The upper manifold of a transformer radiator leads hot oil from the tank into six fins and carries half their weight. Positions run along its axis from the first fin's mid-plane, positive away from the tank.

- Tank wall at -115: a plain weld end, 88.9 mm outside, 3.2 mm wall.
- Fins at 0, 55, 110, 165, 220 and 275, each welded round the lower half with lips to 9.2 mm either side. Each has an oil mouth 8 mm wide that runs 91° to both sides of straight down.
- Vent socket on top at -10, with a spigot 29.8 mm across and 3.2 mm long.
- The far end is closed by a 3 mm disc, welded 4.5 mm inside the bore.
- Load: 453 N over the fins; 2,000 N from a lifting lug at 88.
- No air may stay in the fins' tips. The shop has no pipe punch.
- 6,000 a year.

The tank end fixes the section, so I take DN80 pipe in weldable S235 and saw it to 415 mm. That leaves 25 mm past the last fin, enough for its lip and for the disc with its weld.

Each fin gets one slot 6 mm wide, 1 mm inside its mouth on either side. It runs 182° round the pipe, so it reaches both tips of the oil space and the air there can leave. Without a punch, a 6 mm cutter mills it from two directions 90° apart, which also gives round ends. The opening is about 800 mm².

A little under half the pipe is left at a slot. In lifting, the three fins beyond the one at 110 put 333 N x 330 mm on its slot: 47 MPa on about 2,340 mm³, which is low for S235.

A 30 mm hole opposite the slots takes the vent's spigot with 0.2 mm of play. Both ends are chamfered 0.5 mm, inside and out.

CAD program (CadQuery, mm):

```python
"""Top header, drawn upside down along x: +z is down in service, so the fins' slots are above and the vent's hole below."""

from math import radians, sin
import cadquery as cq

FINS = 6
FIN_PITCH = 55
BANK = (FINS - 1) * FIN_PITCH
PIPE_D = 88.9
PIPE_WALL = 3.2
PIPE_BREAK = 0.5
STUB = 115
TAIL = 25
PIPE_LENGTH = STUB + BANK + TAIL
SLOT_WIDTH = 6  # oil way into each fin, 1 a side inside its mouth
SLOT_ARC = 182  # round the pipe to both tips of the oil space, so that the fin vents and drains
SLOT_TURN = 45  # each half of a slot is cut from this far to its side
SLOT_REACH = PIPE_D / 2 * sin(radians(SLOT_ARC / 2 - SLOT_TURN))
PORT_D = 30  # takes a socket's spigot
VENT_AT = -10
FIN_YS = [i * FIN_PITCH for i in range(FINS)]
port_at = VENT_AT

pipe = cq.Workplane("YZ")
for start, end in zip([-STUB, *FIN_YS], [*FIN_YS, BANK + TAIL]):  # stub, bays between the fins, tail
    length = (
        cq.Workplane("YZ", origin=(start, 0, 0))
        .circle(PIPE_D / 2)
        .circle(PIPE_D / 2 - PIPE_WALL)
        .extrude(end - start)
    )
    pipe = pipe.union(length, clean=False)

breaks = (  # both ends chamfered inside and out
    cq.Workplane("XY")
    .pushPoints([(x, r) for x in (-STUB, PIPE_LENGTH - STUB) for r in (PIPE_D / 2 - PIPE_WALL, PIPE_D / 2)])
    .polygon(4, 2 * PIPE_BREAK)
    .revolve(360, (0, 0, 0), (1, 0, 0))
)
pipe = pipe.cut(breaks, clean=False)

for side in (1, -1):
    slots = (
        cq.Workplane("XY")
        .pushPoints([(at, side * (PIPE_D / 2 - SLOT_REACH)) for at in FIN_YS])
        .slot2D(PIPE_D, SLOT_WIDTH, 90)
        .extrude(PIPE_D)
        .rotate((0, 0, 0), (1, 0, 0), side * SLOT_TURN)
    )
    pipe = pipe.cut(slots, clean=False)

port = cq.Workplane("XY").center(port_at, 0).circle(PORT_D / 2).extrude(-PIPE_D)
pipe = pipe.cut(port, clean=False)

result = pipe
```
